- A small grooved wheel presses a round belt onto the roof. This part is the pin that it turns on, carried by a sprung arm.
- Datum: the arm's face toward the wheel. The arm is steel, 5 mm thick, and a fixed plate stands only 0.2 mm behind it.
- Wheel: brass, 9.2 mm wide, bore 6 mm. It must turn freely and not come off.
- The axis is 19 mm above the roof. A hot nozzle with the top sheet over it comes up to the wheel's far side, so this part may reach 9 mm from the axis at most.
- Motion: about 160 rpm at full speed, without lubrication.
- Load: 5.5 N in use. If the machine is set down on one wheel, up to its whole weight, 147 N, acts 4.8 mm from the datum.
- Rain and dust; 2,000 a year, two per machine.

This has to be a bearing pin and a fastener in one, because only 0.2 mm is free behind the arm. An M5 thread just 5 mm long ends flush with the arm's back, and a shoulder tightens against its face. Seen from the head, the wheel turns anticlockwise as the machine drives forward, so its drag tends to unscrew the pin. Medium-strength thread locker on the M5 thread holds it, and a screwdriver still undoes it.

The journal is 5.94 mm in diameter, which gives 0.06 mm of play in the wheel. It is 9.6 mm long, so the wheel keeps 0.4 mm of end play however hard the pin is tightened. A 10 mm head holds the wheel on and stays well inside the 9 mm radius. It has a screwdriver slot, which needs no more height than the 2.5 mm head.

The weakest section is the 3.9 mm thread relief. With the machine's 147 N on one wheel, and no help from the shoulder, it sees 147 × 6.4 / 5.7 = 165 MPa, which 303 bears.

Stainless runs dry against brass and doesn't rust in the bore. Journal and thread are turned in one chucking.

CAD program (build123d, mm):

```python
"""Presser axle."""

import math
from build123d import *

CUT = Mode.SUBTRACT
PITCH = {2: 0.4, 3: 0.5, 4: 0.7, 5: 0.8, 6: 1, 8: 1.25, 10: 1.5, 12: 1.75}
STUB_D = 6
PRESSER_W = 9.2
PRESSER_ARM_T = 5


def outline(plane, points, radius=0, inset=0):
    """A sketch of straight sides, with rounded corners."""
    area = sum(a[0] * b[1] - b[0] * a[1] for a, b in zip(points, [*points[1:], points[0]]))
    with BuildSketch(plane) as sketch:
        Polygon(*(points if area > 0 else points[::-1]), align=None)
        if inset:
            offset(amount=-inset, kind=Kind.INTERSECTION)
        if radius:
            fillet(sketch.vertices(), radius)
    return sketch.sketch


def turned(points, mode=Mode.ADD):
    """Revolves a half section of (radius, z) about z."""
    revolve(outline(Plane.XZ, points), Axis.Z, mode=mode)


def block(x, y, z, mode=Mode.ADD):
    with Locations((x[0], y[0], z[0])):
        Box(x[1] - x[0], y[1] - y[0], z[1] - z[0], align=Align.MIN, mode=mode)


def stud(m, shoulder, tip, pitch=None):
    """Half section of a threaded end, from its shoulder to its tip, with relief and chamfer."""
    pitch = pitch or PITCH[m]
    root, step = m / 2 - 0.7 * pitch, math.copysign(pitch, tip - shoulder)
    return [(root, shoulder), (root, shoulder + 2 * step), (m / 2, shoulder + 2 * step), (m / 2, tip - 0.7 * step), (root, tip)]


journal = PRESSER_W + 0.4
thread = PRESSER_ARM_T

r = STUB_D / 2 - 0.03
with BuildPart() as axle:
    turned([(0, -thread), *stud(5, 0, -thread)[::-1], (r, 0), (r, journal), (5, journal), (5, journal + 1.5), (4, journal + 2.5), (0, journal + 2.5)])
    block((-6, 6), (-0.8, 0.8), (journal + 1.2, journal + 3), CUT)

result = axle.part
```
